Joint: the eye of a spring balancer, between two ears on a robot's cast lower arm. Wanted: the pin.

From the eye's centre, the thin ear lies between 27 and 44 mm on one side, the thick ear between 28 and 51 mm on the other. Both are bored 40 mm in line. The eye is 44 mm wide and holds two bronze bushes, 40 mm bore and 22 mm long, that meet in its middle. The eye must turn on the pin; the pin must not turn or creep in the ears, and neither end may stand proud. The thick ear can be tapped from its rim, 40 mm from the centre. The end of the pin on that side is the only place a grease gun can reach; there, and only there, a nipple has room to stand 12 mm out.

Pull is up to 17.5 kN, swinging with each stroke. One per robot, 400 robots a year.

With both ends flush, the pin is a plain cylinder 95 mm long. I make it 39.92 mm across, so it slides through both ears and leaves the bushes room for grease.

Strength is easy. Between the ears' centres, 75 mm apart, the bending moment is about 230 N m, which gives 37 MPa. The bushes see 17,500 / (44 × 39.92) = 10 MPa. Wear decides the steel: tempered 42CrMo4, turned and left bare.

A head or a circlip would stand proud. Instead an M8 set screw in the thick ear's rim enters a seat 8.5 mm wide and 3 mm deep, and stops both turning and creeping.

Grease goes in at the thick ear's end, through an M8 nipple thread and a 6.8 mm hole along the axis. A 4 mm cross hole lets it out exactly where the two bushes meet, so both are fed.

CAD program (FreeCAD, mm):

```python
"""Clevis pin. Z runs along it toward the thick ear; the eye's centre is at z = -135."""

import FreeCAD as App
import Part
from FreeCAD import Vector

PITCH = {3: 0.5, 4: 0.7, 5: 0.8, 6: 1, 8: 1.25, 10: 1.5, 12: 1.75, 16: 2, 20: 2.5}
UP = Vector(0, 1, 0)
DOWN = Vector(0, 0, -1)
AHEAD = Vector(1, 0, 0)

BALANCER_Z = -135
BUSH = (40, 48, 22)
CLEVIS = (-180, -162, -108, -84)


def turned(profile):
    """A solid of revolution from its half section (r, z)."""
    points = [Vector(r, 0, z) for r, z in profile]
    face = Part.Face(Part.makePolygon(points + points[:1]))
    return face.revolve(Vector(0, 0, 0), Vector(0, 0, 1), 360)


def drilled(seat, way, d, depth):
    return Part.makeCylinder(d / 2, depth, seat, way)


def tapped(seat, way, m, depth):
    inner = round(m - PITCH[m] + 0.01, 1)
    thread = Part.makeCylinder(m / 2, depth, seat, way)
    pilot = Part.makeCylinder(inner / 2, depth + 3 * PITCH[m], seat, way)
    return thread.fuse(pilot)


def sunk(seat, way, d, depth):
    """Spot faces and counterbores: the seat is their floor."""
    return Part.makeCylinder(d / 2, depth + 1, seat, way)


def grease_way(seat, depth, d):
    """From a nipple in a pin's end to its journal."""
    way = tapped(seat, DOWN, 8, 10).fuse(drilled(seat, DOWN, 6.8, depth + 3))
    way = way.fuse(drilled(seat + DOWN * depth, AHEAD, 4, d / 2 + 1))
    return way.removeSplitter()


JOURNAL = BUSH[0] - 0.08
CLEVIS_NIPPLE = Vector(0, 0, CLEVIS[3])
CLEVIS_GROOVE = sum(CLEVIS[2:]) / 2

r = JOURNAL / 2
z0, z1 = CLEVIS[0] + 1, CLEVIS[3]
chamfer = 0.8
CLEVIS_PIN = [
    (r - chamfer, z0),
    (r, z0 + chamfer),
    (r, z1 - chamfer),
    (r - chamfer, z1),
    (0, z1),
    (0, z0),
]

piece = turned(CLEVIS_PIN)
piece = piece.cut(sunk(Vector(0, JOURNAL / 2 - 3, CLEVIS_GROOVE), UP, 8.5, 3))
piece = piece.cut(grease_way(CLEVIS_NIPPLE, CLEVIS[3] - BALANCER_Z, JOURNAL))

result = piece.removeSplitter()
Part.show(result)
```
